Each rear light strip on a cleaning robot has a plastic lens screwed against the outside of the body, with its LEDs behind the wall. Something must keep wash water out between lens and wall.

- Positions count along the strip from its middle.
- The lens is polycarbonate, 343 mm long, 15 mm wide and 2.5 mm thick, with round ends.
- Twelve LEDs shine through 7 mm holes in the wall, at every 24.5 mm from 24.5 to 147 mm on each side.
- Three 6.5 mm lens bosses pass through 7 mm holes at 0 and 162.5 mm to each side.
- The wall is moulded polyethylene (HDPE), slightly uneven. The lens should sit close to it.
- Splashes and wiping with detergent. 600 a year.

Only three screws press a lens 343 mm long, so the seal must be very soft. Closed-cell foam 1 mm thick squeezes to about 0.7 mm under them. It follows small unevenness in the wall, and the lens still sits close.

Laid in dry, the foam doesn't seal between the screws. Even a soft grade needs about 0.02 N/mm² to give 0.3 mm, which is 0.27 N on each millimetre of strip. Over the 162.5 mm from screw to screw that load would bow the lens by some 20 mm, so the lens lifts instead. Dry foam is squeezed at best within 50 mm of a screw, and water can reach the LED holes midway. So I order the foam with adhesive on both faces, 1 mm thick in all and of a grade that holds on polyethylene. It is stuck to the lens first, over the bosses, and the lens is then pressed down on the clean, dry wall along its whole length. Between the screws the bond seals, not the squeeze. A lens that is taken off needs a new gasket.

The outline is that of the lens, so no edge shows. I give every LED and boss its own 7 mm hole, fifteen in all, and not one long slot. This leaves 4 mm of foam along both edges and solid bridges between the holes. The lens is supported along its whole length, and since the foam is bonded, a leak at one hole doesn't run to the next.

It is cut on a steel-rule die, outline and holes together, so the holes line up with the wall without fitting work.

CAD program (OpenSCAD, mm):

```openscad
// Rear lens gasket.

$fn = 96;
eps = 0.01;

REAR_LIGHT = 343;
LIGHT_W = 15;
LED_PITCH = 24.5;
LED_HOLE = 7;
THIN_GASKET = 1;  // with the adhesive on both faces

// Along a light strip: its three screws, and its LEDs.
function screw_stations(length) = [-length / 2 + 9, 0, length / 2 - 9];
function led_stations(length) =
    let (count = floor(round(length / LED_PITCH) / 2) - 1)
    [for (s = [-1, 1], k = [1 : count]) s * k * LED_PITCH];

module oblong(w, h) {
    hull()
        for (s = [-1, 1])
            translate([s * (w - h) / 2, 0])
                circle(d = h);
}

module holes(d, stations, t) {
    for (u = stations)
        translate([u, 0, -eps])
            cylinder(d = d, h = t + 2 * eps);
}

difference() {
    linear_extrude(THIN_GASKET)
        oblong(REAR_LIGHT, LIGHT_W);
    holes(LED_HOLE, concat(screw_stations(REAR_LIGHT), led_stations(REAR_LIGHT)), THIN_GASKET);
}
```
